- Holds two gearmotors under the body of a balancing robot.
- Datum: the point on the axle midway between the wheels; x along the axle, y rear, z up, in mm.
- The body's flat underside is at z = 6. It has 2.2 mm locating holes at (±22, −7.5) and M2 screws coming down at (±22, ±12). These end at z = −8.5, where 5 mm thumb nuts need 4 mm of thread and pull 50 N each.
- Motors: round, 12 high, with flats 10 apart facing front and rear, from x = 10.3 to 25.3 each side. Rubber above presses them down.
- Each gearbox's inner plate, 12 high × 10 × 0.8, starts at x = 25.3. Its corners are rounded to 1 mm. Its gears turn beyond it; below the axle, and out to x = 28, they and the gearbox's pillars reach from y = −4 to 4.5.
- Wheels are pushed on and pulled off with up to 50 N.
- Encoder boards stand at x = 9.1 to 10.1; their plugs leave forward and their wires rise at (±13.5, −15.2).
- Tyres start at x = ±28.1.
- 5,000 a year.

Two motors must drop in from above and stay put when a wheel is pulled. The seats are open upward, 10 mm between the flats, and widen to 10.2 mm at the mouth.

A slot takes each gearbox's inner plate. Outside it, two 1.3 mm hooks overlap the plate by 0.8 and 0.4 mm, and leave the gears free. Below the slot's lead-in and inside the plate's rounded corners they bear on about 5.6 mm², so a 50 N pull gives about 9 MPa, which ABS bears. It is one moulding with a pocket for both encoders, and the front flanges are cut away where the wires rise.

The flanges are 2.6 mm thick, which leaves 5.9 mm of screw for each nut. At the rear, solid lugs reach up to the body. At the front, a pillar and half a boss behind each screw take the nut's pull, which would otherwise bend the flange. A 2 mm peg on each pillar locates the body.

The part in build123d (millimetres):

```python
"""Motor cradle."""

import math
from build123d import *

ON = (Align.CENTER, Align.CENTER, Align.MIN)
UNDER = (Align.CENTER, Align.CENTER, Align.MAX)
SIDES = (-1, 1)  # left and right, or front and rear
DRAFT = 0.5
LEAD_IN = 0.3  # at the mouths of holes and slots


def lean(height, angle=DRAFT):
    """How far a drafted wall leans in over that height."""
    return height * math.tan(math.radians(angle))


TYRE_D = 43
MOTOR_D, MOTOR_FLATS = 12, 10  # N20 gearmotor
AXLE_Z = TYRE_D / 2
BOX_Z = AXLE_Z + MOTOR_D / 2
POST_X, POST_Y = 22, 12
CRADLE_X, FLANGE_Y, FLANGE_T = 25.2, 14.8, 2.6
CHANNEL_Y, CHANNEL_H, KEEL_R = 7.3, 6.3, 7.8
TRAY_X, TRAY_FRONT, BACK_Y, CRADLE_WALL = 11.8, 7.7, 8.6, 1.5
APRON_W, APRON_H = 9, 5
LUG_W, CLAMP_HOLE_D, FUNNEL = 5.8, 2.4, 0.5
PILLAR, PEG_AT = (4.6, 3.2), (POST_X, -7.5)  # bears on the body's underside behind each bare front screw
HALF_BOSS_D, PILLAR_WEB = 4.6, 1.2  # takes that screw's pull
PEG_D = 2
PEG_H = 1.8
HOOK_T, HOOK_Y, PLATE_PLAY = 1.3, (-4.2, 4.6), 0.15  # two hooks hold each gearbox's inner plate, clear of its gears
CHEEK_X = (11.3, 19.8)  # ribs behind each motor
MOTOR_X = 25.3
CAN_L = 13.6
CAP_L = 1.4
MOTOR_L = CAN_L + CAP_L
PLATE_T = 0.8


def grown(size, margin):
    return [length + 2 * margin for length in size[:2]]


def row(x, y):
    """A left and a right place."""
    return Locations([(side * x, y) for side in SIDES])


def post_places():
    return GridLocations(2 * POST_X, 2 * POST_Y, 2, 2)


rise = BOX_Z - AXLE_Z
pocket_x = MOTOR_X - MOTOR_L + 0.3
plate_x, slot = MOTOR_X + PLATE_T / 2, PLATE_T + PLATE_PLAY
with BuildPart() as cradle:
    # Channel with its keel, and the tray under the encoders
    with BuildSketch():
        Rectangle(2 * (plate_x + slot / 2 + HOOK_T), 2 * CHANNEL_Y)
    extrude(amount=-CHANNEL_H, taper=DRAFT)
    fillet(cradle.edges().filter_by(Axis.X).group_by(Axis.Z)[0], 1)
    with BuildSketch(Plane.YZ):
        Circle(KEEL_R - 0.1)
        with Locations((0, 1 - CHANNEL_H)):
            Rectangle(2 * KEEL_R, 2 * KEEL_R, align=(Align.CENTER, Align.MIN), mode=Mode.SUBTRACT)
    extrude(amount=CRADLE_X - 0.1, both=True)
    with BuildPart() as tray:
        with BuildSketch():
            with Locations((0, (BACK_Y - TRAY_FRONT) / 2)):
                Rectangle(2 * TRAY_X, BACK_Y + TRAY_FRONT)
        extrude(amount=-KEEL_R, taper=DRAFT)
        fillet(tray.edges().group_by(Axis.Z)[0], 1)

    # Flanges; the front ones are cut away where the wires loop
    with BuildSketch() as flange:
        inside = POST_X - LUG_W / 2 - 0.3
        Polygon((TRAY_X - 1, -TRAY_FRONT), (inside, -FLANGE_Y), (CRADLE_X, -FLANGE_Y), (CRADLE_X, FLANGE_Y), (inside, FLANGE_Y), (inside, BACK_Y), (TRAY_X - 1, BACK_Y), align=None)
        fillet(flange.vertices().filter_by(lambda v: abs(v.Y) > POST_Y), 1.5)
        mirror(about=Plane.YZ)
    extrude(amount=-FLANGE_T)

    # Back wall with lugs and cheeks, which stands against the body's underside
    with BuildSketch():
        with Locations((0, BACK_Y - CRADLE_WALL / 2)):
            Rectangle(2 * POST_X, CRADLE_WALL)
        with Locations([(x * cheek, MOTOR_FLATS / 2 + 0.1) for x in SIDES for cheek in CHEEK_X]):
            Rectangle(1.2, 2.5, align=(Align.CENTER, Align.MIN))
    extrude(amount=rise, taper=DRAFT)
    with BuildSketch(Plane.XY.offset(rise)):
        with Locations([(x * POST_X, FLANGE_Y - 0.1) for x in SIDES]):
            RectangleRounded(LUG_W, FLANGE_Y - BACK_Y + 1, 1.5, align=(Align.CENTER, Align.MAX))
    extrude(amount=-rise, taper=-DRAFT)

    # Motor seats with a lead-in, the encoders' pocket and the sockets' windows
    with BuildSketch(Plane.YZ):
        Circle(MOTOR_D / 2)
        Rectangle(MOTOR_D, rise, align=(Align.CENTER, Align.MIN))
        half = MOTOR_FLATS / 2
        Polygon((-half, -MOTOR_D), (half, -MOTOR_D), (half, -3.4), (half + 0.1, 0), (-half - 0.1, 0), (-half, -3.4), align=None, mode=Mode.INTERSECT)
    extrude(amount=plate_x, both=True, mode=Mode.SUBTRACT)
    with BuildSketch():
        with Locations((0, BACK_Y - CRADLE_WALL)):
            Rectangle(2 * pocket_x, 2 * FLANGE_Y, align=(Align.CENTER, Align.MAX))
        with Locations((0, CRADLE_WALL - TRAY_FRONT)):
            Rectangle(APRON_W, FLANGE_Y, align=(Align.CENTER, Align.MAX), mode=Mode.SUBTRACT)
    extrude(amount=-CHANNEL_H, taper=DRAFT, mode=Mode.SUBTRACT)

    # A slot for each gearbox's inner plate, and the gap between its hooks
    with BuildSketch(Plane.XY.offset(-CHANNEL_H)):
        with Locations((plate_x, 0)):
            Rectangle(slot, MOTOR_FLATS + PLATE_PLAY)
        with Locations((plate_x, HOOK_Y[0])):
            Rectangle(2 * HOOK_T, HOOK_Y[1] - HOOK_Y[0], align=Align.MIN)
        mirror(about=Plane.YZ)
    extrude(amount=CHANNEL_H, taper=-DRAFT, mode=Mode.SUBTRACT)
    with BuildSketch():
        with row(plate_x, 0):
            Rectangle(*grown((slot, MOTOR_FLATS + PLATE_PLAY), LEAD_IN))
    extrude(amount=-1, taper=20, mode=Mode.SUBTRACT)

    # Apron between the sockets; the front pillars, with the pegs that locate the cradle
    with BuildSketch():
        with Locations((0, CRADLE_WALL / 2 - TRAY_FRONT)):
            Rectangle(APRON_W, CRADLE_WALL)
    extrude(amount=APRON_H, taper=DRAFT)
    with BuildSketch():
        with row(*PEG_AT):
            SlotOverall(*PILLAR)
    extrude(amount=rise, taper=DRAFT)
    with Locations((0, 0, rise)), row(*PEG_AT):
        Cone(PEG_D / 2, PEG_D / 2 - lean(PEG_H), PEG_H, align=ON)
    chamfer(cradle.edges().group_by(Axis.Z)[-1], LEAD_IN)

    # Screw holes, each with a funnel; half a boss stands behind each front one
    with Locations([(x * POST_X, y, z) for x in SIDES for y, z in ((-POST_Y, 0), (POST_Y, rise))]):
        Cone(CLAMP_HOLE_D / 2, CLAMP_HOLE_D / 2 + FUNNEL, FUNNEL, align=UNDER, mode=Mode.SUBTRACT)
    with BuildSketch(Plane.XY.offset(-FUNNEL)):
        with row(POST_X, -POST_Y):
            Circle(HALF_BOSS_D / 2)
            Rectangle(HALF_BOSS_D, HALF_BOSS_D, align=(Align.CENTER, Align.MAX), mode=Mode.SUBTRACT)
            Rectangle(PILLAR_WEB, POST_Y + PEG_AT[1], align=(Align.CENTER, Align.MIN))
    extrude(amount=FUNNEL + rise, taper=DRAFT)
    with Locations((0, 0, -FLANGE_T)), post_places():
        Cone(CLAMP_HOLE_D / 2, CLAMP_HOLE_D / 2 + lean(FLANGE_T + rise), FLANGE_T + rise, align=ON, mode=Mode.SUBTRACT)

result = cradle.part
```
